- The rudder servo of a target drone must sit higher than the tray it belongs to. Design the piece between them; 150 a year.
- Datum: the tray's top, and the servo's output axis on the midplane.
- Servo: case 40.4 × 20 mm, four screws on 49.5 × 10 mm, a lead at the output end. Case and screw pattern are centred 10.1 mm ahead of the axis. The arm's underside is 12.6 mm above the ears' underside.
- The arm reaches 25 mm from the axis and swings across an elevator rod. Such rods, 6 mm thick, run fore and aft 20 mm to each side, centred 21 mm above the tray.
- The tray is cut out below for the case. The servo stalls at 3.2 N m.

The rod's top lies 24 mm above the tray and the arm's underside 12.6 mm above the ears. The riser must therefore be taller than 11.5 mm. I make it 15 mm, which leaves about 3.5 mm between arm and rod.

A block this thick, with a deep window and four narrow screw holes, suits sintered nylon: it needs no tool, and the screws cut their own thread. The holes are 2.2 mm for 2.9 mm tapping screws.

The window is 40.9 × 20.5 mm, a quarter millimetre clear all round. A notch at the output end lets the lead pass as the servo is lowered in.

The outline is 64 × 33 mm with 4 mm corners. That gives the screws material on all sides and a broad face to bond to the tray, which takes the stall torque.

The part in build123d (millimetres):

```python
"""Servo riser. Lifts the rudder's servo over the elevators' rods.

The origin lies on the servo's output axis, at the riser's top, where the ears rest; the tray's top is at z = -15. x runs aft.
"""

from build123d import *

SIDES = (-1, 1)  # left, right
SERVO_L = 40.4
SERVO_W = 20
SERVO_AXIS = 10.1
SERVO_MID = SERVO_AXIS - SERVO_L / 2
SERVO_HOLES = [(SERVO_MID + x * 49.5 / 2, y * 5) for x in SIDES for y in SIDES]
LEAD_NOTCH = 4


def servo_window():
    """Cut-out and screw holes of a servo in a plate, with a notch that lets its lead pass."""
    with BuildSketch() as window:
        with Locations((SERVO_MID, 0)):
            Rectangle(SERVO_L + 0.5, SERVO_W + 0.5)
        with Locations((SERVO_AXIS, 0)):
            RectangleRounded(2 * LEAD_NOTCH, LEAD_NOTCH, 1.5)
        with Locations(*SERVO_HOLES):
            Circle(PILOT / 2)
    return window.sketch


PILOT = 2.2
RISER_T = 15

with BuildPart() as riser:
    with BuildSketch():
        with Locations((SERVO_MID, 0)):
            RectangleRounded(64, 33, 4)
        add(servo_window(), mode=Mode.SUBTRACT)
    extrude(amount=-RISER_T)

result = riser.part
```
